- Foot of a bench-top robot arm: carries the first joint and takes in the supply cable.
- Datum: centre of the bench face, z up, cable side +y.
- Bench: four M6 bolts on a 126 mm circle, 45° from y; 6 mm dowels at (±63, 10).
- Joint above: an 80 mm plug from z = 83 to 97, with an 87 mm shoulder at z = 97. Round it are twelve 90° conical seats at z = 93.0, the first 15° from +y, and a 3.2 mm clocking hole at z = 86.5 on +y. The skin above is 97 mm across; a band covers z = 90 to 96.
- Cable connector: axis at z = 26, 26 mm square flange, four M2.5 on a 19.8 mm square, 19.8 mm body reaching 12 mm in.
- Loads: 100 N m tilting, 100 N m twisting.
- Wiring is reached from below. IP54.
- 600 a year.

A hollow, flared foot with a cable room inside suits a casting, and 600 a year justify a permanent die. I use A356, heat treated, poured with the heavy foot rim uppermost so that it feeds the rest. Draft is 1.5° outside and 2° inside.

The foot is 140 mm across and narrows to 97 mm at z = 90. Four scoops let the bolts in, leaving 10 mm of metal under their heads and about 5 mm to the room behind. At worst, tilting pulls one bolt with 100 N m / 126 mm = 790 N, which is little for an M6.

One dowel hole is round and the other a slot 1 mm longer, so that spacing errors don't bind.

The 3.5 mm collar is tapped M4 at z = 92.7, 0.3 mm below the plug's seats: cone-point screws then pull the shoulder down. A 28 mm flat at y = 60 seats the connector. The open underside has a stepped recess and six M3 threads for a gasket and plate.

The part in FreeCAD (millimetres):

```python
"""Base."""

import math
import FreeCAD as App
import Part
from FreeCAD import Vector

SHOULDER_HEIGHT = 157
PITCH = {2: 0.4, 2.5: 0.45, 3: 0.5, 4: 0.7, 6: 1, 8: 1}
DRILL_POINT, REAM_STOCK, REAM_RUNOUT = 118, 0.2, 1
LEAD_IN = 0.5
ALIGN_BACK, ALIGN_SPOT_D, ALIGN_SPOT = 3.5, 6, 0.3
SOCKET_DEPTH = 8
COUPLER_FOOT = 0.7  # the screws' threads above the seam
CAST_STOCK = 1.2
CORE_DRAFT = 2
PLATE_TAP = 8
SHORT_TAP = 7
TAP_RUNOUT = 2
BASE_D, BASE_RIM, BASE_NECK, BASE_BLEND, BASE_DRAFT = 140, 20, 80, 20, 1.5
FOOT_PCD, FOOT_HOLE, FOOT_HEIGHT, FOOT_SPOT_D, FOOT_SPOT = 126, 6.6, 10, 14, 1  # the spot face takes an ISO 7089 washer
FOOT_ANGLES = (45, 135, 225, 315)
SCOOP_BACK, SCOOP_W, SCOOP_L, SCOOP_FLARE = 7.5, 14, 20, 18  # its flat back, from the bolt and across
SCOOP_DRAFT, SCOOP_ROUND, SCOOP_BLEND, SCOOP_CORNER = 1.5, 4, 2, 1.6
DOWEL_D, DOWEL_SPAN, DOWEL_OFFSET, DOWEL_DEPTH, DOWEL_SLOT = 6, 126, 10, 8, 1
BASE_ROOM_R, BASE_ROOM_KNEE = 51, 50
BOTTOM_D = 117
BOTTOM_RECESS = 3.4
BOTTOM_PLAY = 0.2
BOTTOM_PCD = 108
BOTTOM_SCREWS = 6
BOTTOM_GASKET_D = 115
BOTTOM_REBATE = 0.8
INLET_Z = 26
INLET_FACE = 60
INLET_SCREWS = 19.8
INLET_HOLE = 20
INLET_PAD = 28
INLET_PAD_ROUND = 3.5


def sin(degrees):
    return math.sin(math.radians(degrees))


def cos(degrees):
    return math.cos(math.radians(degrees))


def tan(degrees):
    return math.tan(math.radians(degrees))


def Pos(x, y, z=0):
    return App.Placement(Vector(x, y, z), App.Rotation())


def Turn(axis, angle):
    return App.Placement(Vector(0, 0, 0), App.Rotation(axis, angle))


X, Y, Z = Vector(1, 0, 0), Vector(0, 1, 0), Vector(0, 0, 1)
FOUR_SCREWS = (45, 135, 225, 315)


class Size:
    """A joint module. The origin is where the branch's axis (+x) crosses the joint's; the cap is at +z."""

    def __init__(self, d, mouth, band, collar_d, collar, plug_d, couplers, coupler):
        self.d = d  # at the mouth and the branch
        self.collar_d = collar_d
        self.collar = collar
        self.plug_d = plug_d
        self.couplers = couplers
        self.coupler = coupler  # thread, length
        self.coupling_z = -mouth - band


LARGE = Size(d=97, mouth=58, band=9, collar_d=87, collar=7, plug_d=80, couplers=12, coupler=(4, 5))
BASE_HEIGHT = SHOULDER_HEIGHT + LARGE.coupling_z
BASE_COUPLING = Pos(0, 0, BASE_HEIGHT) * Turn(Z, 90)
INLET = Pos(0, INLET_FACE, INLET_Z) * Turn(X, -90)
FLIP = Turn(X, 180)


def evenly(count, start=0):
    return [start + 360 * k / count for k in range(count)]


def circle_of(r, angles, z=0):
    """Upright places on a bolt circle, each with x outward."""
    return [Turn(Z, a) * Pos(r, 0, z) for a in angles]


def radial(r, angles, z):
    """Places round a barrel, each with z outward."""
    return [place * Turn(Y, 90) for place in circle_of(r, angles, z)]


def coupler_places(s, r):
    return radial(r, evenly(s.couplers, 180 / s.couplers), COUPLER_FOOT + s.coupler[0] / 2)


def align_place(r):
    return radial(r, [0], -ALIGN_BACK)[0]


INLET_HOLES = circle_of(INLET_SCREWS / 2 / cos(45), FOUR_SCREWS)
BOTTOM_HOLES = circle_of(BOTTOM_PCD / 2, evenly(BOTTOM_SCREWS))


def revolved(*corners):
    """A half section turned about z, from corners (r, z) or (r, z, fillet radius)."""
    points = [Vector(corner[0], 0, corner[1]) for corner in corners]
    bends = []  # the points of each corner's arc, or the sharp corner alone
    for k, corner in enumerate(corners):
        p = points[k]
        if len(corner) == 2:
            bends.append([p])
            continue
        radius = corner[2]
        back = (points[k - 1] - p).normalize()
        ahead = (points[(k + 1) % len(points)] - p).normalize()
        half = back.getAngle(ahead) / 2
        reach = radius / math.tan(half)
        middle = p + (back + ahead).normalize() * (radius / math.sin(half) - radius)
        bends.append([p + back * reach, middle, p + ahead * reach])
    edges = []
    for k, bend in enumerate(bends):
        edges.append(Part.LineSegment(bends[k - 1][-1], bend[0]).toShape())
        if len(bend) == 3:
            edges.append(Part.Arc(*bend).toShape())
    return Part.Face(Part.Wire(edges)).revolve(Vector(0, 0, 0), Z, 360)


def point_depth(d):
    return d / 2 / tan(DRILL_POINT / 2)


def blind_thread(d, depth):
    """A tapped hole from z = 0 downward, with the drill's run-out and point."""
    core, end = (d - PITCH[d]) / 2, -depth - TAP_RUNOUT
    return revolved((0, 0), (d / 2, 0), (d / 2, -depth), (core, -depth), (core, end), (0, end - point_depth(2 * core)))


def blind_ream(d, depth):
    """A reamed hole from z = 0 downward, with the drill's run-out and point."""
    core, end = (d - REAM_STOCK) / 2, -depth - REAM_RUNOUT
    return revolved((0, 0), (d / 2, 0), (d / 2, -depth), (core, -depth), (core, end), (0, end - point_depth(2 * core)))


def counterbore(d, depth, head_d, head_depth):
    return revolved((0, 1), (head_d / 2, 1), (head_d / 2, -head_depth), (d / 2, -head_depth), (d / 2, -depth), (0, -depth))


def cut(shape, tool, places):
    for place in places:
        shape = shape.cut(tool.transformed(place.toMatrix()))
    return shape


def drill(shape, d, depth, places):
    return cut(shape, Part.makeCylinder(d / 2, depth, Vector(0, 0, -depth)), places)


def add_collar(shape, s, at):
    """The collar and socket that take a plug."""
    ring = Part.makeCylinder(s.collar_d / 2, s.collar)
    shape = shape.fuse(ring.transformed(at.toMatrix())).removeSplitter()
    return cut(shape, socket_bore(s), [at])


def socket_bore(s):
    r = s.plug_d / 2
    return revolved((0, -SOCKET_DEPTH), (r, -SOCKET_DEPTH), (r, s.collar - LEAD_IN), (r + LEAD_IN, s.collar), (0, s.collar))


def drill_collar(shape, s, at):
    """An alignment screw clocks the coupling."""
    # the drill starts 1 mm clear of the collar
    shape = drill(shape, s.coupler[0], (s.collar_d - s.plug_d) / 2 + 2, [at * p for p in coupler_places(s, s.collar_d / 2 + 1)])
    return cut(shape, counterbore(3, (s.d - s.plug_d) / 2 + 1, ALIGN_SPOT_D, ALIGN_SPOT), [at * align_place(s.d / 2)])


def scoop_plan(z, grow):
    """The scoop's outline at a height, grown outward by its draft."""
    r = SCOOP_ROUND + grow
    cx = SCOOP_ROUND - SCOOP_BACK
    cy = SCOOP_W / 2 + SCOOP_ROUND * tan(SCOOP_FLARE) - SCOOP_ROUND / cos(SCOOP_FLARE)
    mid = 135 + SCOOP_FLARE / 2
    mouth_x = SCOOP_L - SCOOP_BACK + grow
    mouth_y = SCOOP_W / 2 + (mouth_x + SCOOP_BACK) * tan(SCOOP_FLARE) + grow / cos(SCOOP_FLARE)

    def pair(x, y):
        return Vector(x, -y, z), Vector(x, y, z)

    back_0, back_1 = pair(cx - r, cy)
    mid_0, mid_1 = pair(cx + r * cos(mid), cy + r * sin(mid))
    side_0, side_1 = pair(cx - r * sin(SCOOP_FLARE), cy + r * cos(SCOOP_FLARE))
    mouth_0, mouth_1 = pair(mouth_x, mouth_y)
    return Part.Wire([
        Part.LineSegment(back_0, back_1).toShape(),
        Part.Arc(back_1, mid_1, side_1).toShape(),
        Part.LineSegment(side_1, mouth_1).toShape(),
        Part.LineSegment(mouth_1, mouth_0).toShape(),
        Part.LineSegment(mouth_0, side_0).toShape(),
        Part.Arc(side_0, mid_0, back_0).toShape(),
    ])


def base_skin():
    rim, neck, floor = BASE_D / 2, LARGE.d / 2, FOOT_HEIGHT + FOOT_SPOT
    height = BASE_NECK - floor
    scoop = Part.makeLoft([scoop_plan(0, 0), scoop_plan(height, height * tan(SCOOP_DRAFT))], True, True)
    # round the floor's edges, except at the mouth
    foot = [e for e in scoop.Edges if abs(e.CenterOfMass.z) < 1e-4 and e.CenterOfMass.x < SCOOP_L - SCOOP_BACK - 0.1]
    scoop = scoop.makeFillet(SCOOP_CORNER, foot)

    body = revolved(
        (0, 0), (rim, 0), (rim - BASE_RIM * tan(BASE_DRAFT), BASE_RIM, BASE_BLEND),
        (neck + (BASE_HEIGHT - BASE_NECK) * tan(BASE_DRAFT), BASE_NECK, BASE_BLEND), (neck, BASE_HEIGHT), (0, BASE_HEIGHT))
    skin = cut(body, scoop, circle_of(FOOT_PCD / 2, FOOT_ANGLES, floor)).removeSplitter()

    # blend the scoops' lips, which lie on the outer surface
    surface = body.Shells[0]
    lips = []
    for e in skin.Edges:
        if e.Degenerated or isinstance(e.Curve, (Part.Line, Part.Circle)):
            continue
        middle = e.valueAt((e.FirstParameter + e.LastParameter) / 2)
        if surface.distToShape(Part.Vertex(middle))[0] < 0.01:
            lips.append(e)
    return skin.makeFillet(SCOOP_BLEND, lips)


def base_room():
    throat, low, high = LARGE.plug_d / 2 - 2 * CAST_STOCK, -CAST_STOCK, BASE_HEIGHT + LARGE.collar + CAST_STOCK
    return revolved(
        (0, low), (BASE_ROOM_R, low), (BASE_ROOM_R - BASE_ROOM_KNEE * tan(CORE_DRAFT), BASE_ROOM_KNEE, BASE_BLEND),
        (throat, BASE_NECK), (throat - (high - BASE_NECK) * tan(CORE_DRAFT), high), (0, high))


def dowel_place(side):
    return Pos(side * DOWEL_SPAN / 2, DOWEL_OFFSET) * FLIP


def rounded_prism(length, width, r, height):
    """A prism on z = 0 with rounded upright corners, centred on z."""
    x, y = length / 2, width / 2
    edges = []
    corners = ((x - r, y - r, 0), (r - x, y - r, 90), (r - x, r - y, 180), (x - r, r - y, 270))
    arcs = [[Vector(cx + r * cos(a + turn), cy + r * sin(a + turn), 0) for turn in (0, 45, 90)] for cx, cy, a in corners]
    for k, arc in enumerate(arcs):
        start = arcs[k - 1][2]
        if start.distanceToPoint(arc[0]) > 1e-6:
            edges.append(Part.LineSegment(start, arc[0]).toShape())
        edges.append(Part.Arc(*arc).toShape())
    return Part.Face(Part.Wire(edges)).extrude(Vector(0, 0, height))


def make_base():
    base = add_collar(base_skin(), LARGE, BASE_COUPLING)
    base = base.cut(base_room())
    base = base.cut(Part.makeCylinder(BOTTOM_D / 2 + BOTTOM_PLAY, BOTTOM_RECESS))
    base = base.cut(Part.makeCylinder(BOTTOM_GASKET_D / 2 + BOTTOM_PLAY, BOTTOM_RECESS + BOTTOM_REBATE))
    base = cut(base, blind_thread(3, PLATE_TAP), [Pos(0, 0, BOTTOM_RECESS + BOTTOM_REBATE) * p * FLIP for p in BOTTOM_HOLES])
    base = cut(base, counterbore(FOOT_HOLE, 2 * FOOT_HEIGHT, FOOT_SPOT_D, FOOT_SPOT), circle_of(FOOT_PCD / 2, FOOT_ANGLES, FOOT_HEIGHT + FOOT_SPOT))
    base = cut(base, blind_ream(DOWEL_D, DOWEL_DEPTH), [dowel_place(-1)])
    slot = rounded_prism(DOWEL_SLOT + DOWEL_D, DOWEL_D, DOWEL_D / 2, DOWEL_DEPTH)
    base = cut(base, slot, [Pos(DOWEL_SPAN / 2, DOWEL_OFFSET)])
    pad = rounded_prism(INLET_PAD, INLET_PAD, INLET_PAD_ROUND, BASE_D / 2 - INLET_FACE)
    base = cut(base, pad, [INLET])
    base = drill(base, INLET_HOLE, INLET_HOLE, [INLET])
    base = cut(base, blind_thread(2.5, SHORT_TAP), [INLET * p for p in INLET_HOLES])
    base = drill_collar(base, LARGE, BASE_COUPLING)
    return base.removeSplitter()


result = make_base()
Part.show(result)
```
